- Holds the lower end of a fixed gear axle in a servo's aluminium deck (6061-T6). Datum: the deck's upper face.
- Hole in the deck: 4.5 mm, 3.8 mm deep, with a lead-in of 0.3 mm.
- Axle: 2.48 mm, ground, hardened; it reaches 3.7 mm below the deck and must be held against tilting.
- A gear with a 4 mm hub turns on the axle. Its underside is 0.4 mm above the deck and needs a thrust face with 0.1 mm of play.
- Stall load from the axle, at the level of that thrust face: 530 N sideways and 1.8 N m of bending.
- For 1,500 servos a year, one in each.

About the middle of a 3.5 mm deep hole the load is 1,800 + 530 x 2.05 = 2,890 N mm. Set straight into it, the axle would press on the aluminium with 530 / (2.48 x 3.5) + 6 x 2,890 / (2.48 x 3.5²) = 630 MPa, and 6061-T6 yields under such pressure at about 390. A bush of 4.5 mm would bring the peak down to about 350 MPa if it bore over all 3.5 mm, but the hole's lead-in takes 0.3 mm of that and the bush's chamfer 0.2. About the middle of the 3 mm left the load is 1,800 + 530 x 2.1 = 2,910 N mm, and the peak 530 / (4.5 x 3) + 6 x 2,910 / (4.5 x 3²) = 470 MPa. A bush 3.5 mm long would thus be a fifth over the limit in stall, and would work loose in the deck.

So the bush is 3.7 mm long under its flange, which leaves 0.1 mm to the floor of the hole. Behind a lead-in of 0.3 mm it would bear over 3.2 mm, and the peak would still be 530 / (4.5 x 3.2) + 6 x 2,970 / (4.5 x 3.2²) = 420 MPa. The deck's designer is therefore asked to cut the hole's lead-in to 0.1 mm; the hole stays 3.8 mm deep. Over 3.4 mm the peak is then 530 / (4.5 x 3.4) + 6 x 2,910 / (4.5 x 3.4²) = 370 MPa, close to the limit but only in stall.

Inside the bush, where the axle, chamfered by 0.2 mm at its end, bears over 3.7 mm, the pressure reaches about 560 MPa, so it is tempered 42CrMo4 and not bronze. The bore is 2.48 mm, size for size with the axle, to hold it upright.

The outside is 0.02 mm oversize for a press fit, with a 0.2 mm chamfer to start it. A flange of 5.7 mm, 0.3 thick, stops it at the right depth and is the gear's thrust face, with 0.1 mm left for play. All of it is turned from bar.

CAD program (build123d, mm):

```python
"""Deck bush."""

from collections import namedtuple
from build123d import *

LEAD_IN = 0.3  # a seat's lead-in where no other is given
PRESS = 0.02
CENTRE_BORE = 2.5
SHAFT_PLAY = 0.02
CENTRE_SHAFT_D = CENTRE_BORE - SHAFT_PLAY
Bush = namedtuple("Bush", "bore outside length")  # the length under the flange
DECK_BUSH = Bush(CENTRE_SHAFT_D, 4.5, 3.7)  # size for size on the centre shaft, and long enough to spare the deck in stall once the hole's lead-in is cut to 0.1
BUSH_FLANGE = 0.3
BUSH_RIM = 0.6
BUSH_CHAMFER = 0.2
GEAR_CHAMFER = 0.1
UP = (Align.CENTER, Align.CENTER, Align.MIN)
DOWN = (Align.CENTER, Align.CENTER, Align.MAX)


def turned(profile):
    """A solid of revolution about z, from its half section as (radius, z) points."""
    with BuildPart() as solid:
        with BuildSketch(Plane.XZ):
            Polygon(*profile, align=None)
        revolve(axis=Axis.Z)
    return solid.part


def seat(d, depth, way=-1, lead=LEAD_IN):
    """The room of a flat-bottomed hole with a lead-in; its mouth is at z = 0 and it runs up (1) or down (-1)."""
    return turned([(0, 0), (d / 2 + lead, 0), (d / 2, way * lead), (d / 2, way * depth), (0, way * depth)])


def rooms(room, z, places):
    """Copies of a room at height z, one at each (x, y)."""
    return [room.moved(Location((x, y, z))) for x, y in places]


bush = DECK_BUSH

with BuildPart() as part:
    Cylinder((bush.outside + PRESS) / 2, bush.length, align=DOWN)
    chamfer(part.edges().group_by(Axis.Z)[0], BUSH_CHAMFER)
    Cylinder(bush.outside / 2 + BUSH_RIM, BUSH_FLANGE, align=UP)
    add(rooms(seat(bush.bore, BUSH_FLANGE + bush.length, lead=GEAR_CHAMFER), BUSH_FLANGE, [(0, 0)]), mode=Mode.SUBTRACT)

result = part.part
```
